Each end of the boom's two lifting links needs a bracket that the link's tube straddles: four per cart, 1,200 a year, one design for all.

Datum: the lift pivot's centre, x toward the link, y along the pivot, z up. The knuckle's face is at x = −52, 66 × 90 mm, with M6 threads at y = ±24, z = ±32 and a 20 mm pilot bore. The tube's bush flanges stand 48 mm apart; 12 mm stub pins enter from both sides on M6 screws: 8.7 mm deep at the outer ends, 8 mm at the root ends, where the last 0.7 mm is left to take up wear and an M4 set screw from above, at y = ±19, locks each pin. A levelling rod, 10 mm thick, pivots on an 8 mm pin at (0, 28). At the root ends a gas spring's eye, 11.4 mm wide and 12.5 mm in radius, sits on an adjusting cam about (5, −23), and 5 mm stop pins stand at x = −16.5 on both sides. Each half of the knuckle's trim is held by an M3 screw at x = −30, one from each side. Leads pass along the middle.

Loads: 90 N m bending at the root, up to 2.9 kN from the rod and 2.2 kN from the spring.

Rod, spring and leads all work in one plane, so the bracket is a tongue 28 mm thick with a 12 mm slot down its middle and an 8 mm ear each side. The rod's pin crosses both ears: 1,450 N on 8 × 8 mm is 23 MPa.

Round the pivot a boss widens to 47.4 mm, which leaves 0.3 mm a side to the bush flanges. The stub pins enter only from outside, so the slot between them stays open for leads; these come through a 10 mm bore in the flange.

The narrowest place is the neck behind the boss, 47.4 wide and 19 mm high. Less the cable bore its modulus is about 2,800 mm³, so 90 N m gives 32 MPa.

The flange is 6 mm thick, with countersunk M6 screws and a short pilot that centres it. One design for all four ends carries cam, stop and lock screw holes that the outer ends leave empty. It is milled from 6061-T6, since every bore must be true to the pivot.

The part in FreeCAD (millimetres):

```python
"""Lift bracket. The tongue that a link's tube straddles: the rod's pin above the pivot, the balance cam below, and the cables between them in its slot."""

import math
import FreeCAD as App
import Part
from FreeCAD import Vector

KNUCKLE_W = 66
KNUCKLE_H = 90
EDGE_R = 4
FLANGE_FRONT = -46
FLANGE_BACK = -52
FLANGE_SCREWS = [(y, z) for y in (-24, 24) for z in (-32, 32)]
PILOT_D = 20
CABLE_BORE = 10
TUBE_W = 58
TUBE_SIDE = 4
TRIM_SCREW_X = -30
PIVOT_D = 12
PIVOT_FLANGE_T = 1
PIVOT_SEAT = 8
PIVOT_PLAY = 0.03
SIDE_PLAY = 0.3
CAP_TAKE_UP = 0.7
CAP_LOCK_Y = 19
TONGUE_HALF, TONGUE_SLOT, TONGUE_FLOOR, TONGUE_NECK, BOSS_R, THROAT_R = 14, 12, -14, 9.5, 12, 5.5
BOSS_HALF = TUBE_W / 2 - TUBE_SIDE - PIVOT_FLANGE_T - SIDE_PLAY
CRANK = 28
PIN_D = 8
PIN_EAR_R = 9.5
ROD_PIN_D = PIN_D - PIVOT_PLAY  # runs in a wrapped bush ISO 3547, so the play comes off the pin
STOP_D = 5
STOP_R = 16.5
STOP_SEAT = 12
CAM_AT = (5, -23)
CAM_HEAD_D = 22.5
CAM_END_D = 9.5
CAM_EAR_R = 15
DOWEL_FIT = 0.02
PITCH = {3: 0.5, 4: 0.7, 5: 0.8, 6: 1, 8: 1.25, 12: 1.75}
CLEAR = {3: 3.4, 4: 4.5, 5: 5.5, 6: 6.6, 8: 9, 12: 13.5}
SIDES = (1, -1)
X, Y, Z = Vector(1, 0, 0), Vector(0, 1, 0), Vector(0, 0, 1)


def outline(corners):
    """A flat face through corners (x, z), or (x, z, r) where one is rounded."""
    points, turns = [Vector(c[0], 0, c[1]) for c in corners], []
    for k, (corner, p) in enumerate(zip(corners, points)):
        if len(corner) == 2:
            turns.append((p, p))
            continue
        r, a, b = corner[2], (points[k - 1] - p).normalize(), (points[(k + 1) % len(points)] - p).normalize()
        half = a.getAngle(b) / 2
        turns.append((p + a * (r / math.tan(half)), p + (a + b).normalize() * (r / math.sin(half) - r), p + b * (r / math.tan(half))))
    edges = []
    for turn, following in zip(turns, turns[1:] + turns[:1]):
        if len(turn) == 3:
            edges.append(Part.Arc(*turn).toShape())
        if (following[0] - turn[-1]).Length > 1e-6:
            edges.append(Part.LineSegment(turn[-1], following[0]).toShape())
    return Part.Face(Part.Wire(edges))


def plate(corners, half):
    """The outline through corners, made solid from y = -half to y = half."""
    return outline(corners).translated(Y * -half).extrude(Y * (2 * half))


def both_sides(half):
    """Corners at z > 0, followed by their mirror images."""
    return half + [(c[0], -c[1], *c[2:]) for c in half[::-1] if c[1]]


def around(middle, upper):
    """Corners at z > 0, the middle ones, and the mirror images of the first."""
    return [*upper, *middle, *both_sides(upper)[len(upper):]]


class Bore:
    def __init__(self, kind, at, along, d, depth, through, sink):
        self.kind = kind
        self.at = Vector(at)
        self.along = along
        self.d = d
        self.depth = depth
        self.through = through
        self.sink = sink


def drilled(at, along, d, depth, through=True, sink=0):
    return Bore("drill", at, along, d, depth, through, sink)


def sunk(at, along, thread, depth):
    return drilled(at, along, CLEAR[thread], depth, sink=round(2.24 * thread, 2))


def tapped(at, along, thread, depth, through=False):
    return Bore("tap", at, along, thread, depth, through, 0)


def reamed(at, along, d, depth, through=True):
    return Bore("ream", at, along, d, depth, through, d + 0.6)


def dowelled(at, along, d, depth, through=False):
    hole = reamed(at, along, d, depth, through)
    hole.d = d - DOWEL_FIT
    return hole


def bored(at, along, d, depth, through=True):
    return Bore("bore", at, along, d, depth, through, d + 1)


def core(hole):
    """Diameter and depth of the drill that goes before a tap or a reamer."""
    if hole.kind == "tap":
        return hole.d - PITCH[hole.d], hole.depth + 3 * PITCH[hole.d] * (not hole.through)
    return round(2 * hole.d) / 2 - (0.15 if hole.d < 10 else 0.25), hole.depth + (not hole.through)


def cut_holes(body, holes):
    """Cuts a table of holes into a body."""
    cutters = []
    for hole in holes:
        past = 0.6 * hole.through
        steps = [(hole.sink / 2, -0.6), (hole.sink / 2, 0), (hole.d / 2, (hole.sink - hole.d) / 2)] if hole.sink else [(hole.d / 2, -past)]
        steps.append((hole.d / 2, hole.depth + past))
        if hole.kind in ("tap", "ream") and not hole.through:
            d, depth = core(hole)
            steps += [(d / 2, hole.depth), (d / 2, depth)]
        profile = [(0, steps[0][1]), *steps, (0, steps[-1][1]), (0, steps[0][1])]
        section = Part.Face(Part.makePolygon([Vector(r, 0, z) for r, z in profile]))
        cutter = section.revolve(Vector(0, 0, 0), Z, 360)
        cutter.Placement = App.Placement(hole.at, App.Rotation(Z, hole.along))
        cutters.append(cutter)
    return body.cut(cutters)


def pivot_taps(seats):
    return [tapped(h.at + h.along * h.depth, h.along, 6, BOSS_HALF - h.depth - TONGUE_SLOT / 2, True) for h in seats]


PIVOT_SEATS = [bored((0, s * BOSS_HALF, 0), Y * -s, PIVOT_D, PIVOT_SEAT + CAP_TAKE_UP, False) for s in SIDES]
PIVOT_TAPS = pivot_taps(PIVOT_SEATS)
CAP_LOCK_HOLES = [tapped((0, s * CAP_LOCK_Y, BOSS_R), -Z, 4, BOSS_R - PIVOT_D / 2, True) for s in SIDES]
CRANK_HOLE = dowelled((0, -TONGUE_HALF, CRANK), Y, ROD_PIN_D, 2 * TONGUE_HALF, True)
CAM_HOLES = [Bore("ream", (CAM_AT[0], y, CAM_AT[1]), -Y, d, TONGUE_HALF - TONGUE_SLOT / 2, True, 0) for y, d in ((TONGUE_HALF, CAM_HEAD_D), (-TONGUE_SLOT / 2, CAM_END_D))]
LIFT_STOP_HOLES = [dowelled((-STOP_R, s * BOSS_HALF, 0), Y * -s, STOP_D, STOP_SEAT) for s in SIDES]
TRIM_TAPS = [tapped((TRIM_SCREW_X, s * BOSS_HALF, 0), Y * -s, 3, 10) for s in SIDES]
BRACKET_SCREW_HOLES = [sunk((FLANGE_FRONT, y, z), -X, 6, FLANGE_FRONT - FLANGE_BACK) for y, z in FLANGE_SCREWS]
BRACKET_CABLE_HOLE = drilled((FLANGE_BACK - 2, 0, 0), X, CABLE_BORE, TONGUE_FLOOR - FLANGE_BACK + 2, sink=CABLE_BORE + 2)

root = [(FLANGE_FRONT - 1, TONGUE_NECK + THROAT_R), (FLANGE_FRONT, TONGUE_NECK + THROAT_R), (FLANGE_FRONT, TONGUE_NECK, THROAT_R)]
top, (x, z) = CRANK + PIN_EAR_R, CAM_AT
ears = [(-27, TONGUE_NECK, 11), (-5, top, PIN_EAR_R), (PIN_EAR_R, top, PIN_EAR_R), (BOSS_R + 1, 0, 30),
        (x + CAM_EAR_R, z + 10, CAM_EAR_R), (x + CAM_EAR_R, z - CAM_EAR_R, CAM_EAR_R), (x - 9, z - CAM_EAR_R, CAM_EAR_R), (-27, -TONGUE_NECK, 11)]

flange = Part.makeBox(FLANGE_FRONT - FLANGE_BACK, KNUCKLE_W, KNUCKLE_H, Vector(FLANGE_BACK, -KNUCKLE_W / 2, -KNUCKLE_H / 2))
flange = flange.makeFillet(EDGE_R, [e for e in flange.Edges if e.BoundBox.XLength > 1])
pilot = Part.makeCylinder((PILOT_D - 0.1) / 2, 2, Vector(FLANGE_BACK - 2, 0, 0), X)
tongue = plate(around(ears, root), TONGUE_HALF)
boss = plate(both_sides([*root, (-12, TONGUE_NECK, 11), (-4, BOSS_R, 11), (BOSS_R, BOSS_R, BOSS_R)]), BOSS_HALF)
part = flange.fuse(pilot).fuse(tongue).removeSplitter().fuse(boss).removeSplitter()

slot = Part.makeBox(KNUCKLE_H, TONGUE_SLOT, KNUCKLE_H, Vector(TONGUE_FLOOR, -TONGUE_SLOT / 2, -KNUCKLE_H / 2))
part = part.cut(slot)
part = cut_holes(part, [*PIVOT_SEATS, CRANK_HOLE, *CAM_HOLES, *LIFT_STOP_HOLES, *TRIM_TAPS, *BRACKET_SCREW_HOLES, BRACKET_CABLE_HOLE])
part = cut_holes(part, PIVOT_TAPS + CAP_LOCK_HOLES)

result = part.removeSplitter()
Part.show(result)
```
